Job: close the front of a toy robot's trunk and trap both shoulder yokes against the spine, while leaving them free to turn through 45°. Each arm weighs 29 g and punches with about 1 N.

Measure from the spine's front face (forward), the middle plane (sideways) and the spine's lower peg holes (up), in mm.
- Spine: 3 mm holes, 3.5 deep, at ±7, height 0, and at 0, height 21.5.
- Yokes: front faces 12.4 forward; 4 mm pins, 5 long, pointing forward at ±17, height 21. Their inner ends, 4.6 high and lying 0.2 to 1.3 forward, reach to 2.6 from the middle plane, and sink to height 9 when raised.
- Stay pins: 3 mm, standing 3 forward of the spine at ±15, height 0.5; they turn.
- Two chest plates: rear faces 20.8 forward; 2.4 mm pegs, 4 long, at ±6 and ±14, height 7.1.

Annual quantity 40,000.

The yokes occupy most of the space behind the chest, so the frame can reach the spine in only two places. One is a hollow box below them, ending at height 7, under their lowest sweep. The other is a post between their inner ends, 4.6 mm wide at the shell and 4.1 mm at the spine, where those ends pass it: that leaves 0.5 mm to spare on each side at rest, and 0.4 mm as their corners swing by.

Three 3 mm pegs, 3.3 mm long, press into the spine from these. The box wall is cut back round the two stay pins so that they can turn.

In front is a shell 5.5 mm deep, hollowed from behind all over to a 1.8 mm face. Left solid round the bearings and outside the box, it would be ABS 5.5 mm thick there, which sinks, in plain view round the bearings, and cools slowly. The hollow leaves 1.8 mm for the rim and behind the two front recesses, and at least 1 mm round and behind the chest plates' sockets. At the box's lower corners, where its wall runs into the rim, up to 3.4 mm remains. The box, the post and the bearings' bosses go down to the face. The bosses are 6.4 mm across at the face, which leaves 0.8 mm for the mould's steel between boss and rim; 7.6 mm would leave 0.2 mm. The post, 4.6 by 6.5 mm at the shell, stays solid: it sets the cooling time, and can still sink the face at its foot. The blocks that carry the two lower pegs stay solid too, 4.6 by 5.2 mm at the shell with the box's lower wall: they can sink the face behind the chest plates, and the box's underside. Two bosses behind the shell carry 4.25 mm bearings for the yokes' pins and stop 0.2 mm short of the yokes. Four 2.4 mm sockets, 4.3 mm deep, take the chest plates.

ABS, injection moulded: pegs, bearings and pockets all lie fore and aft, so a plain two-part mould parted at the shell's rim makes it.

The model, in CadQuery:

```python
"""Chest frame. Forward is -x and up is +z; the brief's datum lies at x = 11.3, y = 0, z = 113.5."""

import math
import cadquery as cq

DRAFT, PIN_DRAFT = 1.0, 0.6
GAP = 0.2
PLAY = 0.25
LEAD_IN = 0.3
PRESS = 0.02
CRUSH = 0.2
PEG = 3
SMALL_PEG = 2.4
AXLE = 4
SPINE_FRONT = 11.3
SPINE_BACK = 14.8
ROD_PIVOT = (15, 114)
ROD_PIN_END = SPINE_FRONT - 3  # a stay pin runs through the spine into the chest frame
CHEST_PEGS = ((-7, 113.5), (7, 113.5), (0, 135))
RAISE_AXIS = (17, 134.5)
CHEST_FRONT, CHEST_RIM, PLATE_PEGS = -9.5, -4, ((6, 120.6), (14, 120.6))


def tan(degrees):
    return math.tan(math.radians(degrees))


def rect(u0, v0, u1, v1, radius=0):
    return [(u0, v0, radius), (u1, v0, radius), (u1, v1, radius), (u0, v1, radius)]


def both(half):
    """A symmetric outline from its half at positive u."""
    return half + [(-p[0], *p[1:]) for p in reversed(half) if p[0]]


def outline(points, height, inset=0):
    """A closed wire with rounded corners, drawn inset from the points."""
    corners = [cq.Vector(p[0], p[1]) for p in points]
    count = len(corners)
    hand = math.copysign(1, sum(corners[k - 1].cross(corners[k]).z for k in range(count)))
    ways = [(corners[(k + 1) % count] - corners[k]).normalized() for k in range(count)]
    inward = [cq.Vector(-w.y, w.x) * hand for w in ways]
    corners = [c + (inward[k - 1] + inward[k]) * (inset / (1 + inward[k - 1].dot(inward[k]))) for k, c in enumerate(corners)]
    runs = []
    for k, (corner, point) in enumerate(zip(corners, points)):
        if len(point) < 3 or not point[2]:
            runs.append([corner])
            continue
        turn = math.acos(max(-1, min(1, ways[k - 1].dot(ways[k]))))
        radius = max(point[2] - inset * math.copysign(1, hand * ways[k - 1].cross(ways[k]).z), 0.3)
        leg = min(radius * math.tan(turn / 2), 0.48 * (corner - corners[k - 1]).Length, 0.48 * (corner - corners[(k + 1) % count]).Length)
        crown = corner + (ways[k] - ways[k - 1]).normalized() * (leg * math.tan(turn / 4))
        runs.append([corner - ways[k - 1] * leg, crown, corner + ways[k] * leg])
    runs = [[(p.x, p.y) for p in run] for run in runs]
    path = cq.Workplane("YZ", origin=(height, 0, 0)).moveTo(*runs[0][0])
    for k, run in enumerate(runs):
        if k:
            path = path.lineTo(*run[0])
        if len(run) == 3:
            path = path.threePointArc(run[1], run[2])
    return path.close().val()


def pad(points, start, end, edge=0):
    """A drafted extrusion, full size at start, with its far edge chamfered."""
    way, lean = math.copysign(1, end - start), tan(DRAFT) * (abs(end - start) - edge)
    wires = [outline(points, start), outline(points, end - way * edge, lean)]
    if edge:
        wires.append(outline(points, end, lean + edge))
    return cq.Solid.makeLoft(wires, True)


def turned(at, start, toward, steps):
    """A round bar along x; steps: (diameter, distance from start)."""
    way = math.copysign(1, toward - start)
    # the tilted plane keeps the seam clear of other edges
    plane = cq.Plane(origin=(start, at[0], at[1]), xDir=(way, 0, 0), normal=(0, -0.5, -0.8))
    profile = [(steps[0][1], 0), *((t, d / 2) for d, t in steps), (steps[-1][1], 0)]
    return cq.Workplane(plane).polyline(profile).close().revolve(360, (0, 0), (1, 0))


def boss(at, d, start, end, edge=0, draft=DRAFT):
    length = abs(end - start)
    tip = d - 2 * tan(draft) * (length - edge)
    return turned(at, start, end, [(d, 0), (tip, length - edge)] + [(tip - 2 * edge, length)] * bool(edge))


def pin(at, d, root, tip):
    """A drafted pin with a lead-in; it starts a little inside the face that carries it."""
    length = abs(tip - root)
    end = d - 2 * tan(PIN_DRAFT) * (length - LEAD_IN)
    return turned(at, root, tip, [(d + tan(PIN_DRAFT), -0.5), (end, length - LEAD_IN), (end - 2 * LEAD_IN, length)])


def peg(at, d, root, tip):
    """A pin that presses into a socket of size d; two sharp ribs crush and take up the moulds' scatter."""
    length, way = abs(tip - root), math.copysign(1, tip - root)

    def ribs(depth, sunk):
        crest = (d + CRUSH) / 2 - depth * tan(PIN_DRAFT) - sunk
        return outline([(at[0] + u, at[1] + v) for u, v in both([(crest - 0.35, -0.35), (crest, 0), (crest - 0.35, 0.35)])], root + way * depth)

    return pin(at, d + PRESS, root, tip).union(
        cq.Workplane(obj=cq.Solid.makeLoft([ribs(-0.3, 0), ribs(length - 1, 0), ribs(length - 0.4, 0.2)], True))
    )


def socket(at, d, mouth, floor):
    """A drafted hole with a lead-in at its mouth."""
    depth, slope = abs(floor - mouth), 2 * tan(PIN_DRAFT)
    return turned(at, mouth, floor, [(d + 2 * LEAD_IN, 0), (d - slope * LEAD_IN, LEAD_IN), (d - slope * depth, depth)])


def bearing(at, d, mouth, floor):
    """A hole in which a pin of size d runs."""
    return socket(at, d + PLAY, mouth, floor)


front = both([(17, 110.5, 2), (22.5, 117, 2), (23, 139, 2), (19, 143, 2), (13, 140.5, 1), (7, 134.5, 2)])
hollow = [outline(front, x, 1.8 + tan(DRAFT) * (CHEST_RIM - x)) for x in (CHEST_RIM, CHEST_FRONT + 1.8)]
part = (
    cq.Workplane(obj=pad(front, CHEST_RIM, CHEST_FRONT, 1.5))
    .cut(cq.Solid.makeLoft(hollow, True))  # leaves the face and the rim; all that follows stands on the face
    .union(pad(both([(16, 110.6, 2), (19, 115, 2), (19, 120.5, 1)]), CHEST_FRONT + 1.8, SPINE_FRONT))
    .cut(pad(both([(15, 112.3, 1), (17.2, 115.5, 1), (17.2, 118.4, 0.5)]), SPINE_FRONT, CHEST_FRONT + 1.8))
    .union(pad([(-2.4, 130.9, 1.5), (2.4, 130.9, 1.5), (2.4, 134), (-2.4, 134)], CHEST_FRONT + 1.8, CHEST_RIM))  # the post's foot
    .union(pad(rect(-2.3, 131, 2.3, 137.5, 1.5), CHEST_RIM, SPINE_FRONT))
)
for at in CHEST_PEGS:
    if at[0]:
        part = part.union(pad(rect(at[0] - 2.3, at[1] - 2.3, at[0] + 2.3, at[1] + 2.3, 0.8), CHEST_FRONT + 1.8, SPINE_FRONT))
    part = part.union(peg(at, PEG, SPINE_FRONT, SPINE_BACK - 0.2))
for way in (1, -1):
    axis = (way * RAISE_AXIS[0], RAISE_AXIS[1])
    part = (
        part.union(pad([(way * 4.7, 130), (way * 14.8, 130), (way * 14.8, 140), (way * 7.4, 133.5), (way * 4.7, 133.5)], CHEST_FRONT + 1.8, CHEST_FRONT + 4))  # backs the front recess
        .union(boss(axis, 6.4, CHEST_FRONT + 1.8, -1.3))  # leaves room for the mould's steel beside the rim
        .cut(bearing(axis, AXLE, -1.3, CHEST_FRONT + 1.2))
        .cut(boss((way * ROD_PIVOT[0], ROD_PIVOT[1]), PEG + PLAY, SPINE_FRONT, ROD_PIN_END - GAP, draft=PIN_DRAFT))  # round the stay pin
        .union(boss(axis, 4, CHEST_FRONT, CHEST_FRONT - 0.7, 0.3))
        .cut(pad([(way * 6.5, 131.8), (way * 13, 131.8), (way * 13, 138), (way * 11.5, 137.2)], CHEST_FRONT, CHEST_FRONT + 2.2))
    )
    for y, z in PLATE_PEGS:
        part = part.union(boss((way * y, z), 4.6, CHEST_FRONT + 1.8, CHEST_RIM))
        part = part.cut(socket((way * y, z), SMALL_PEG, CHEST_FRONT, CHEST_FRONT + 4.3))

result = part
```
